The blade of a 1:87 bulldozer model hangs on two dummy lift cylinders, and this is their black outer half with a work lamp on top, 40,000 a year. It rocks about 9° on a fixed pin whose shoulder is 1.6 mm thick and 2.3 mm long; the cylinder's axis passes 5 mm ahead of the pin. A bright steel rod, 1.3 mm thick and 29.2 mm from eye centre to tip, slides in from below, and its eye moves between 19.2 and 31.3 mm from the pin, measured along the axis. At the short end the barrel must stop it. The blade pulls each rod with 0.45 N and must stay where it is set, yet the rod should slide at no more than about 3 N. Beside the cylinder's middle plane there is 2.6 mm of room to the hood, which with its cover ends about 4 mm above the pin, and 3.3 mm to a handrail.

The barrel must also be the brake, with a drag between 0.45 and 3 N. Soft LDPE suits that, because a small pinch then gives a small force.

The bore is 1.5 mm wide, clear of the rod, but for two ribs 1.22 mm apart. They begin 7 mm inside the mouth, pinch over 3.5 mm, and then only guide with 0.05 mm of play. The drag, estimated at 1.2 to 1.5 N, so stays even; it has to be tuned on the core pin.

The mouth lies 12 mm below the pin. With the blade lowest, 9.9 mm of rod remains inside. The bore is 22 mm deep, so the rod bottoms at the short end.

An ear 2.1 mm wide, with a 1.8 mm hole, leaves 0.2 mm of end play on the shoulder. The lamp head closes the top. A 0.6 mm hole through it is left by the core pin's tip, which is held there so that the long pin can't bend.

CAD program (CadQuery, mm):

```python
"""Lift barrel."""

import cadquery as cq

SHOULDER_L = 2.3
END_PLAY = 0.1
HUB_W = SHOULDER_L - 2 * END_PLAY
PIVOT_LOOSE = 1.8
PLAY = 0.2
LIFT_OFFSET = 5
LIFT_MOUTH, LIFT_BORE, CORE_TIP_D = 12, 22, 0.6
ROD_D = 1.3
PINCH, RIB_W, LIFT_RIBS_FROM = 0.08, 0.5, 7
GRIP_L, GUIDE_PLAY = 3.5, 0.05  # the ribs pinch so far and then only guide, which keeps the drag even


def turned(profile, place=(0, 0, 0)):
    """Revolves an outline in (x, z) about Z."""
    return cq.Workplane("XZ", origin=place).polyline(profile).close().revolve(360, (0, 0, 0), (0, 1, 0))


def pinched_bore(mouth, d, depth, ribs_from, grip, bevel=0.35):
    """A cored bore along the z of a plane, clear of a rod of diameter d but for two ribs on its x"""
    wide, narrow = (d + PLAY) / 2, (d - PINCH) / 2
    core = turned([(0, 0), (wide + bevel, 0), (wide, bevel), (wide, depth), (0, depth)])
    ribs = (  # each rib begins with a ramp
        cq.Workplane("XZ", origin=(0, RIB_W / 2, 0))
        .polyline([(wide, ribs_from), (d, ribs_from), (d, depth), (-d, depth), (-d, ribs_from), (-wide, ribs_from), (0, ribs_from + 1.5)])
        .close()
        .extrude(RIB_W)
    )
    core = core.cut(ribs).union(cq.Workplane("XY").circle(narrow).extrude(depth))
    # the soft ribs strip off this ramp of the core pin
    end, guide = ribs_from + grip, (d + GUIDE_PLAY) / 2
    core = core.union(turned([(0, end), (narrow, end), (guide, end + 0.3), (guide, depth), (0, depth)]))
    return cq.Workplane(obj=core.val().moved(cq.Location(mouth)))


# the origin is the trunnion
x = LIFT_OFFSET
barrel = (
    turned([(0, -LIFT_MOUTH), (1.75, -LIFT_MOUTH), (1.75, -9.7), (1.55, -9.4), (1.55, 8.5), (0, 8.5)], place=(x, 0, 0))
    .faces("<Z")
    .edges()
    .fillet(0.2)
)

# gland nut
nut = cq.Workplane("XY", origin=(x, 0, 0.5 - LIFT_MOUTH)).polygon(6, 4.3).extrude(LIFT_MOUTH - 10.5)

# lamp head
lamp = (
    cq.Workplane("XZ", origin=(0, 1.7, 0))
    .polyline([(x - 2, 8.2), (x + 2, 7.8), (x + 2, 11.2), (x + 1.5, 11.4), (x + 1.5, 13.4), (x - 2.4, 14.1)])
    .close()
    .extrude(3.4)
    .edges(cq.selectors.BoxSelector((x - 2.5, -0.1, 13.3), (x + 1.6, 0.1, 14.2)))
    .fillet(0.4)
    .faces("|Y")
    .edges()
    .fillet(0.25)
)
lamp_sides = (
    cq.Workplane("XY")
    .box(1.9, 5.4, 2.3)
    .faces("|Y")
    .edges()
    .fillet(0.2)
    .translate((x + 0.35, 0, 12.05))
)
lamp_back = cq.Workplane("XY").box(1.4, 2.4, 2.2).translate((x - 2.7, 0, 12.7))

# ear
ear = (
    cq.Workplane("XZ", origin=(0, HUB_W / 2, 0))
    .polyline([(-2, 1.9), (1, 1.9), (x, 3.6), (x, -3.6), (1, -1.9), (-2, -1.9)])
    .close()
    .extrude(HUB_W)
    .edges(cq.selectors.BoxSelector((0.9, -0.1, -2), (1.1, 0.1, 2)))
    .fillet(2)
    .edges(cq.selectors.BoxSelector((-2.1, -0.1, -2), (-1.9, 0.1, 2)))
    .fillet(0.6)
)

barrel = barrel.union(nut).union(lamp).union(lamp_sides).union(ear).union(lamp_back)
barrel = barrel.cut(cq.Workplane("XZ", origin=(0, 2, 0)).circle(PIVOT_LOOSE / 2).extrude(4))
mouth = cq.Plane((x, 0, -LIFT_MOUTH), (1, 0, 0), (0, 0, 1))
barrel = barrel.cut(pinched_bore(mouth, ROD_D, LIFT_BORE, LIFT_RIBS_FROM, GRIP_L))
barrel = barrel.cut(cq.Workplane("XY", origin=(x, 0, 0)).circle(CORE_TIP_D / 2).extrude(15))  # left by the tip of the long core pin

result = barrel
```
